- A linear actuator's steel lead screw, Tr14 x 3, turns in this part and drives it along. It carries the push rod and works two limit switches.
- **Datum:** the face that the rod's end meets, on the screw's axis; forward is towards the rod.
- **Push rod:** 24 mm outside, with an M22 x 1.5 socket. Two dents in its wall, 3.5 mm forward on the horizontal, reach in to radius 10.2 mm.
- **Guide tube:** bore 32 mm. Three ribs 4.6 mm wide reach in to radius 12.7 mm, at 30°, 150° and 270°.
- **Switches:** straight above. Their domed plungers hang to 12.7 mm from the axis, open at 0.8 mm of press and allow 2.8 mm. The nut passes under them both ways.
- **Stops at the ends of the stroke:** 35 mm forward and 21 mm rearward. Stay at least 2 mm short of both.
- **Loads:** 6000 N push, 4000 N pull, 6.8 N m.
- −20 to 40 °C, greased once. 50,000 a year.

Acetal slides well on greased steel and can be moulded with ribs, cam and outside thread in one. The lead thread is chased afterwards.

The thread needs length. A 32 mm spigot inside the rod and an 18 mm body outside it give 46 mm of full thread, about 15 turns, and 6000 N / 790 mm² = 8 MPa. At −20 °C that length shrinks about 0.18 mm more than the screw, so the thread has 0.32 mm of axial play.

The spigot is M22 x 1.5 up to a 24.3 mm flange for the rod's end. Two flutes, 1 mm deep, take the dents and stop the rod unscrewing.

Pairs of ribs, 3.5 mm thick, straddle each tube rib, with 0.3 mm of play at the wide end of the draft.

The cam's crown lies 14.4 mm above the axis, so it presses a plunger by 1.7 mm. Ramps 5 mm long at both ends let it pass either way.

The model, in CadQuery:

```python
"""Drive nut. The face for the rod's end lies on z = 0; z points rearward, away from the rod, and y up."""

from math import radians, tan
import cadquery as cq

STROKE = 182
OVERRUN = 3  # from where a limit switch opens to the hard stop
FINE_DRAFT = 0.6
FRONT = -34
TUBE_R = 17.5
PORT_ANGLE = 30
TUBE_WALL = 1.5
PORT_W = 4.6
TUBE_BORE = 2 * (TUBE_R - TUBE_WALL)
ROD_THREAD = 22
SPIGOT_L = 32
DENT = 0.8
FLUTE_W = 4
SCREW_D = 14
LEAD = 3
FLANK = 15
NUT_ROOT = 14.5
SCREW_FLOOR = 0.95
LEAD_IN = 2
NUT_L, NUT_D, NUT_BORE, NUT_RIB, RIB_PLAY, CAM_W, RAMP_L = 18, 20, 11.2, 3.5, 0.3, 2.8, 5
NUT_PLAY = 0.35  # the long acetal thread stays free on the steel screw, cold or hot
FLANGE_D, FLANGE_L = 24.4, 2.5  # the rod's end bears on it
NUT_X, NUT_WAIST = FRONT - OVERRUN - NUT_L, (NUT_L - SPIGOT_L) / 2
STOP_X = NUT_X - SPIGOT_L - STROKE - OVERRUN
NUT_START = (STOP_X + LEAD / 2 - NUT_X + SPIGOT_L) % LEAD - SPIGOT_L - LEAD
BOARD_T = 1.6
BOARD_Z = 27.5
SWITCH_H = 10.2
PLUNGER_H = 3
PRESSED = 1.7
CAM_TOP = BOARD_Z - BOARD_T - SWITCH_H - PLUNGER_H + PRESSED


def spun(*steps):
    """Revolves (height, diameter) steps about the z axis."""
    points = [(0, steps[0][0]), *[(d / 2, z) for z, d in steps], (0, steps[-1][0])]
    return cq.Workplane("XZ").polyline(points).close().revolve(360, (0, 0, 0), (0, 1, 0))


def cut_helix(body, crest, root, lead, flank, floor, start, turns):
    """Cuts a right-hand groove, outside or inside."""
    rim = crest / 2 + (0.2 if crest > root else -0.2)
    mouth = floor / 2 + abs(rim - root / 2) * tan(radians(flank))
    turn = (
        cq.Workplane("XZ")
        .polyline([(root / 2, -floor / 2), (rim, -mouth), (rim, mouth), (root / 2, floor / 2)])
        .close()
        .sweep(cq.Wire.makeHelix(lead, lead, root / 2), isFrenet=True)
        .val()
    )
    shape = body.val()
    for first in (0, 1):
        shape = shape.cut(*[turn.moved(cq.Location((0, 0, start + k * lead))) for k in range(first, turns, 2)])
    return cq.Workplane(obj=shape)


def nut_body():
    """Pairs of ribs straddle those of the tube; two thirds of the thread lie inside the rod"""
    wide = PORT_W + RIB_PLAY
    section = (
        cq.Sketch()
        .parray(ROD_THREAD / 2, PORT_ANGLE, 360, 3)
        .rect(8.3, wide + 2 * NUT_RIB)
        .rect(8.3, wide, mode="s")
        .reset()
        .circle(NUT_D / 2)
        .circle((TUBE_BORE - RIB_PLAY) / 2, mode="i")
        .clean()
    )
    body = cq.Workplane().placeSketch(section).extrude(NUT_L, taper=FINE_DRAFT)

    # cam for the limit switches
    ramps = (
        cq.Workplane("YZ")
        .polyline([(0, 0), (FLANGE_D / 2, 0), (CAM_TOP + 0.1, RAMP_L + 0.2), (CAM_TOP, NUT_L - RAMP_L),
                   (FLANGE_D / 2, NUT_L), (0, NUT_L)])
        .close()
        .extrude(CAM_W, both=True)
    )
    cam = (
        cq.Workplane()
        .moveTo(0, (SCREW_D / 2 + TUBE_R) / 2)
        .rect(CAM_W, TUBE_R - SCREW_D / 2)
        .extrude(NUT_L, taper=FINE_DRAFT)
        .intersect(ramps)
    )

    spigot = spun((-SPIGOT_L, ROD_THREAD - 1.6), (0.8 - SPIGOT_L, ROD_THREAD), (0, ROD_THREAD),
                  (0, FLANGE_D - 0.1), (FLANGE_L, FLANGE_D - 0.2))
    flutes = (
        cq.Workplane()
        .pushPoints([(ROD_THREAD / 2, 0), (-ROD_THREAD / 2, 0)])
        .rect(2 * DENT + 0.4, FLUTE_W)
        .extrude(-SPIGOT_L)
        .edges("|Z")
        .fillet(0.5)
    )
    bore = spun((-SPIGOT_L, NUT_ROOT + 0.3), (LEAD_IN - SPIGOT_L, NUT_BORE + 0.44), (NUT_WAIST, NUT_BORE),
                (NUT_L - LEAD_IN, NUT_BORE + 0.44), (NUT_L, NUT_ROOT + 0.3))
    return body.union(cam).union(spigot).cut(flutes).cut(bore)


result = cut_helix(nut_body(), NUT_BORE, NUT_ROOT, LEAD, FLANK, SCREW_FLOOR + NUT_PLAY, NUT_START,
                   (NUT_L + SPIGOT_L) // LEAD + 3)
```
